Close the right side of a triangular track, leaving the running track free. Positions are (along, up) in mm, from the short-end idler's axis and the ground.

Five M8 studs hold the cover: (216, 157), (616, 157), (239, 290), (648, 382) and (1097, 215). Their faces put its inner side 14 mm outboard of the track's edge.

The track's inner face rises at 41° from (-44, 153), rounds a 106 mm radius about (392, 388), and falls at 13° to a 90 mm radius about (1300, 190). The long run sags 10 mm, more when slack, and must not rub.

Dealers want to see the tension screw and its lock nut, at 863 to 901 along and 220 up, without removing anything. A hand may push with 200 N. Mud, rain and stones; 120 a year.

The cover is a light panel that one person lifts off five studs, so it is 2 mm aluminium 5052, laser-cut, folded and powder-coated. This alloy bends without cracking and stands the weather.

Along the upper runs the flat panel's edge stays about 13 to 38 mm inside the track. The folded lips stand 4 mm further out, which leaves about 9 mm at the short end, and 19 mm under the long run when it sags by 10 mm. Both sloping edges are folded toward the frame. The lips stiffen the long edges and hide the cut sheet. They are 11 mm deep overall and stop 5 mm outside the track's edge, so even a very slack run drops past them.

The apex is rounded to 70 mm and the long end to 60 mm, and a 45 mm arc cuts the lower corner at the short end.

An 86 x 73 mm window with cut corners, centred at (858, 226), shows screw and nut. The stud holes are 10 mm, which gives 1 mm each way for a welded frame. There is one more 10 mm hole at (1151, 156).

The part in build123d (millimetres):

```python
"""Right cover."""

import math
from build123d import *

COVER_T, COVER_BEND, COVER_LIP = 2, 2, 11
COVER_LOW, COVER_TOE, COVER_HEEL_Y, COVER_NOTCH_R = 129, (-24, 153), 0, 45
COVER_APEX, COVER_APEX_R, COVER_END_Y, COVER_END_R, LIP_MARGIN = (382, 469), 70, 1272, 60, 5
COVER_WINDOW, COVER_WINDOW_SIZE, COVER_WINDOW_CUT = (858, 226), (86, 73), 15
COVER_SPARE_HOLE, COVER_HOLE = (1151, 156), 10
RAIL_STUDS = [(216, 157), (616, 157)]
POST_STUDS = [(239, 290), (648, 382), (1097, 215)]


def polar(radius, angle):
    return Vector(radius * math.cos(math.radians(angle)), radius * math.sin(math.radians(angle)))


def tangent(a, b):
    """Outward normal of the belt between two (centre, radius) wheels, passed anticlockwise."""
    step = b[0] - a[0]
    return polar(1, math.degrees(math.atan2(step.Y, step.X) - math.acos((a[1] - b[1]) / step.length)))


def cover_edges():
    """The short and the long sloping edge, and the fold on each as (start, end), clockwise."""
    toe, apex, end = Vector(COVER_TOE), Vector(COVER_APEX), Vector(COVER_END_Y, COVER_LOW + COVER_END_R)
    tail = end + tangent((end, COVER_END_R), (apex, 0)) * COVER_END_R
    rise, fall = (apex - toe).normalized(), (tail - apex).normalized()
    round_off = COVER_APEX_R * math.tan(math.radians(rise.get_angle(fall)) / 2) + LIP_MARGIN
    return toe, apex, tail, [(toe + rise * LIP_MARGIN, apex - rise * round_off), (apex + fall * round_off, tail - fall * LIP_MARGIN)]


def cover_face():
    toe, apex, tail, _ = cover_edges()
    with BuildSketch() as face:
        with BuildLine():
            Polyline(toe, apex, tail)
            TangentArc(tail, (COVER_END_Y, COVER_LOW), tangent=tail - apex)
            Line((COVER_END_Y, COVER_LOW), (COVER_HEEL_Y, COVER_LOW))
            RadiusArc((COVER_HEEL_Y, COVER_LOW), toe, -COVER_NOTCH_R)
        make_face()
        fillet(face.vertices().sort_by(Axis.Y)[-1], COVER_APEX_R)
        with BuildSketch(mode=Mode.SUBTRACT) as window:
            with Locations(COVER_WINDOW):
                Rectangle(*COVER_WINDOW_SIZE)
            chamfer(window.vertices(), COVER_WINDOW_CUT)
        with Locations(*RAIL_STUDS, *POST_STUDS, COVER_SPARE_HOLE):
            Circle(COVER_HOLE / 2, mode=Mode.SUBTRACT)
    return face.sketch


def make_left_cover():
    """The outer face lies on z = 0, and both sloping edges are folded up, toward the frame."""
    outer, face = COVER_BEND + COVER_T, cover_face()
    with BuildPart() as cover:
        extrude(face, amount=COVER_T, dir=(0, 0, 1))
        for start, end in cover_edges()[3]:
            way = (end - start).normalized()
            with BuildSketch(Plane(start, x_dir=(-way.Y, way.X, 0), z_dir=way)) as lip:
                with Locations((0, outer)):
                    Circle(outer)
                    Circle(COVER_BEND, mode=Mode.SUBTRACT)
                Rectangle(outer, outer, align=Align.MIN, mode=Mode.INTERSECT)
                with Locations((COVER_BEND, outer)):
                    Rectangle(COVER_T, COVER_LIP - outer, align=Align.MIN)
            extrude(lip.sketch, amount=(end - start).length, dir=way)
    return cover.part


with BuildPart() as cover:
    add(make_left_cover())
    mirror(about=Plane.XY, mode=Mode.REPLACE)

result = cover.part
```
